A small servo tilts the camera of a quadcopter, and it needs a cover against dust and knocks; 1,000 a year. From the tilt axis, with x to the left, y aft and z up, the servo's body is 22.8 x 12.2 mm, centred 5.6 mm from the axis along a line 35° above aft, has ears 32.5 mm long, and ends at x = -51.8; its lead enters at y, z = (17.6, 18.6). The cover stands on a yoke's face at x = -31 and is held at two bosses that end at x = -34, at y, z = (-10, 8) and (3, 30), for 2.2 mm screws, while a stop on the camera sweeps inside it at up to 25.1 mm from the axis, from 15° aft of upright to level ahead, out to x = -33.

Two things set the outline: the slanted servo with its lead, and the stop that sweeps up and ahead of the axis. A box with six rounded corners wraps both, and runs further forward than the servo alone would ask.

It is moulded in ASA, which stands sunlight, with 1.2 mm walls and 1° of draft. The outer face lies at x = -54, which leaves 1 mm behind the servo, and its edge is rounded by 3 mm.

The screws would have to be over 20 mm long if their heads sat on the outer face. Instead, two wells of 6.8 mm, bored 4.6 mm, run down through the cover to the bosses at x = -34. There 1.3 mm of plastic lies under each head, and a 6.5 mm screw is enough. The wells taper for release and stand clear of the stop's path, one inside its arc and one outside.

The part in build123d (millimetres):

```python
"""Servo cover."""

import math
from build123d import *

DRAFT, FINE_DRAFT = 1, 0.6
TAPPING_HOLE = 2.4
WELL = (6.8, 4.6)                       # outside and bore of a well for a tapping screw's head
YOKE_RIGHT = (-28, -31)
SERVO_BOX = [(-20, -8, 5), (4, -8, 5), (21, 5, 5), (21, 14.5, 5), (5, 33, 5), (-27.5, 20.5, 5)]
SERVO_COVER_X = -54
GIMBAL_WALL = 1.2
SERVO_COVER_SCREWS = [(-10, 8), (3, 30)]
LOW = (Align.CENTER, Align.CENTER, Align.MIN)
sin, cos, tan = (lambda a, f=f: f(math.radians(a)) for f in (math.sin, math.cos, math.tan))


def side(x):
    """The plane at x with y along and z up; its normal points to the aircraft's left."""
    return Plane.YZ.offset(x)


def polar(radius, angle):
    return radius * cos(angle), radius * sin(angle)


def belt(circles, inset=0.0):
    """The outline drawn tight round circles (x, y, r), which are listed anticlockwise."""
    rims = [(Vector(x, y), r - inset) for x, y, r in circles]
    pairs = list(zip(rims, rims[1:] + rims[:1]))
    normals = [math.degrees(math.atan2((b - a).Y, (b - a).X) - math.acos((ra - rb) / (b - a).length)) for (a, ra), (b, rb) in pairs]
    with BuildSketch() as outline:
        with BuildLine():
            for k, ((a, ra), (b, rb)) in enumerate(pairs):
                CenterArc(a, ra, normals[k - 1], (normals[k] - normals[k - 1]) % 360)
                Line(a + polar(ra, normals[k]), b + polar(rb, normals[k]))
        make_face()
    return outline.face()


def cup(circles, plane, depth, edge, inset=0.0, way=1):
    """A drafted block on a plane, its far edge rounded; with an inset, the room inside it."""
    normal = plane.z_dir * way
    face = plane * belt(circles, inset)
    with BuildPart() as block:
        extrude(face if way > 0 else -face, amount=depth - inset, taper=DRAFT)
        if edge > inset:
            fillet(block.faces().sort_by(Axis(plane.origin, normal))[-1].edges(), edge - inset)
    return block.part


def post(plane, spots, diameter, length, draft=FINE_DRAFT):
    """Round posts that stand on a plane at the given spots; a negative length goes the other way, a negative draft widens."""
    far = diameter / 2 - abs(length) * tan(draft)
    with BuildPart() as posts:
        with Locations(plane):
            with Locations(*spots):
                turn = (0, 0, 0) if length > 0 else (180, 0, 0)
                if draft:
                    Cone(diameter / 2, far, abs(length), rotation=turn, align=LOW)
                else:
                    Cylinder(diameter / 2, abs(length), rotation=turn, align=LOW)
    return posts.part


WELL_X = YOKE_RIGHT[1] - 3              # where the servo cover's wells seat


def servo_cover_body(inset=0.0):
    return cup(SERVO_BOX, side(YOKE_RIGHT[1]), YOKE_RIGHT[1] - SERVO_COVER_X, 3, inset, -1)


with BuildPart() as cover:
    add(servo_cover_body())
    add(servo_cover_body(GIMBAL_WALL), mode=Mode.SUBTRACT)
    add(post(side(WELL_X), SERVO_COVER_SCREWS, WELL[0], SERVO_COVER_X + 0.5 - WELL_X, -FINE_DRAFT))
    add(post(side(WELL_X - 1.3), SERVO_COVER_SCREWS, WELL[1], -20, -FINE_DRAFT), mode=Mode.SUBTRACT)
    add(post(side(WELL_X), SERVO_COVER_SCREWS, TAPPING_HOLE, -2, 0), mode=Mode.SUBTRACT)

result = cover.part
```
